- Covers the round opening at each side of a robot's head, where the helmet and the jaw guard meet.
- Opening: 38 mm across, its centre on the upright seam between the two shells. Both shells are 3 mm thick. Their skin is domed, with its crown at the opening's centre. At the opening's edge it lies 2.4 mm lower than the crown at the top, and 1.2 mm at the bottom and sides; 29 mm from the centre it lies 5 mm lower at the top, and about 2.5 mm at the bottom and sides.
- A moulding's gate leaves a mark on the seam, from 19.5 to 27.5 mm below the centre. The cap has to hide it.
- Inside the head, a metal frame stands 15 mm behind the outer skin.
- No load but knocks; it should stay centred by itself while it is being fixed.
- The same piece fits left and right: 800 a year.

The gate mark sets the width: it ends 27.5 mm from the centre, so the brim has a radius of 29 mm. The middle of the cap is a raised disc 50 mm across with a bevelled edge, and its face stands 4 mm off the skin's crown.

A brim with a flat back would touch the domed skin nowhere: at its edge a gap of 5 mm would stand open at the top, and of about 2.5 mm at the bottom and sides, so the gate mark could be seen from below. The brim is therefore thickened behind, and follows the skin to about 0.2 mm: at its edge it is deeper by 5 mm at the top, and by about 2.5 mm at the bottom and sides.

A ring-shaped spigot, 37.7 mm outside, centres the cap in the 38 mm hole with 0.15 mm all round for glue. It ends 5 mm below the skin's crown. As the skin falls away from its crown, the spigot enters the 3 mm shells by 5 - 2.4 = 2.6 mm at the top and by 5 - 1.2 = 3.8 mm at the bottom and sides, which is enough to centre a cap that carries nothing. It stays over 9 mm clear of the frame. The cap is hollow behind, with a face 1.5 mm thick, because it carries nothing.

Many such small caps fit into one powder bed, so PA12 is printed and painted, and no mould has to be paid for. From the front the cap is fully round. As its back follows the skin it has a top, which a raised arrow inside the hollow marks; the skin falls alike to the front and the rear, so the same piece still fits left and right.

CAD program (CadQuery, mm):

```python
"""Ear cap. A disc with a spigot, on the seam between helmet and jaw guard; about its outer face, with its y toward the top of the head."""

import cadquery as cq

GLUE = 0.15  # bond line under trim
EAR_D = 50
CROWN = -4  # the crown of the head's skin, from the cap's face
SKIN = [(-39, 3.8), (-29, 2.5), (-19, 1.2), (0, 0), (19, 2.4), (29, 5), (39, 7.6)]  # height from the cap's centre, and how far the skin lies below its crown there
SKIN_BEND = 170  # the skin's radius from front to rear


def head():
    """The room that the head takes: the skin's line from bottom to top, swung round from front to rear."""
    middle = CROWN - SKIN_BEND
    line = [(SKIN_BEND - drop, y) for y, drop in SKIN]
    return (
        cq.Workplane("XY", origin=(0, 0, middle))  # drawn level, so that its seam lies clear of the cap
        .moveTo(0, line[0][1])
        .lineTo(*line[0])
        .spline(line[1:], includeCurrent=True)
        .lineTo(0, line[-1][1])
        .close()
        .revolve(360, (0, 0, 0), (0, 1, 0))
    )


r = EAR_D / 2

cap = (
    cq.Workplane("XZ")
    .polyline([(0, 0), (r - 2, 0), (r, -2), (r + 2, -2), (r + 4, -4), (r + 4, -10), (0, -10)])
    .close()
    .revolve(360, (0, 0, 0), (0, 1, 0))
)
cap = cap.cut(head())  # the brim's back follows the skin

spigot = cq.Workplane("XY", origin=(0, 0, -2)).circle(r - 6 - GLUE).extrude(-7)
hollow = cq.Workplane("XY", origin=(0, 0, -1.5)).circle(r - 7.5).extrude(-8.5)
arrow = (  # to the top, 0.5 proud
    cq.Workplane("XY", origin=(0, 0, -2))
    .polyline([(2, -8), (2, 0), (6, 0), (0.5, 9), (-0.5, 9), (-6, 0), (-2, 0), (-2, -8)])
    .close()
    .extrude(1)
)

result = cap.union(spigot).cut(hollow).union(arrow)
```
